A flap-folding arm swings inside a welded box beam. We want one post design for two places: the arm's pivot, and a plain tie across the beam.

Datum: the inner face of the beam's first wall. The second wall's inner face is 82 mm away, give or take welding error. The first wall has a 9 mm hole for an M8 screw. At the second, an M8 screw clamps a loose ring, 16 mm across and 8 mm long, on the post's end; the ring slides in that wall's 16.3 mm hole. The post must never jam between the walls.

The arm turns on two plain bushes of 16 mm bore, centred 21 and 61 mm from the datum. They pass on 754 N from an air cylinder, once per box, through a quarter turn.

Sixty machines a year take two each.

Length is the point of this part. At 80 mm it is 2 mm shorter than the nominal gap, so the first wall's screw pulls it tight and welding error is taken up at the sliding end.

The diameter is the bushes' 16 mm, kept along the whole length so that bar needs little turning. Each bush brings 377 N at 21 mm from the nearer wall: 377 x 21 / 402 mm³ = 20 N/mm². That leaves ample room for the shock at each end of the stroke.

Both ends are tapped M8, 18 mm deep, and chamfered 0.5 mm so the bushes slide on unharmed. As the ends are alike, it can't be fitted the wrong way round.

C45 is chosen as a running surface for the pivot. The tie could be softer, but one part is simpler to stock than two.

The part in CadQuery (millimetres):

```python
"""Beam post, along z and centred on the origin. The brief's datum, the first wall's inner face, lies at z = -40."""

import cadquery as cq

ARM_Y = 41
BEAM_PLAY = 2

d = 16
length = 2 * ARM_Y - BEAM_PLAY
thread = 8
depth = 18

post = cq.Workplane("XY").circle(d / 2).extrude(length / 2, both=True).edges("%CIRCLE").chamfer(0.5)

# Holes of 3, 4, 5, 6, 8, 10, 12 or 20 that take a screw are tapped.
for end in (">Z", "<Z"):
    post = post.faces(end).workplane(origin=(0, 0, 0)).hole(thread, depth)

result = post
```
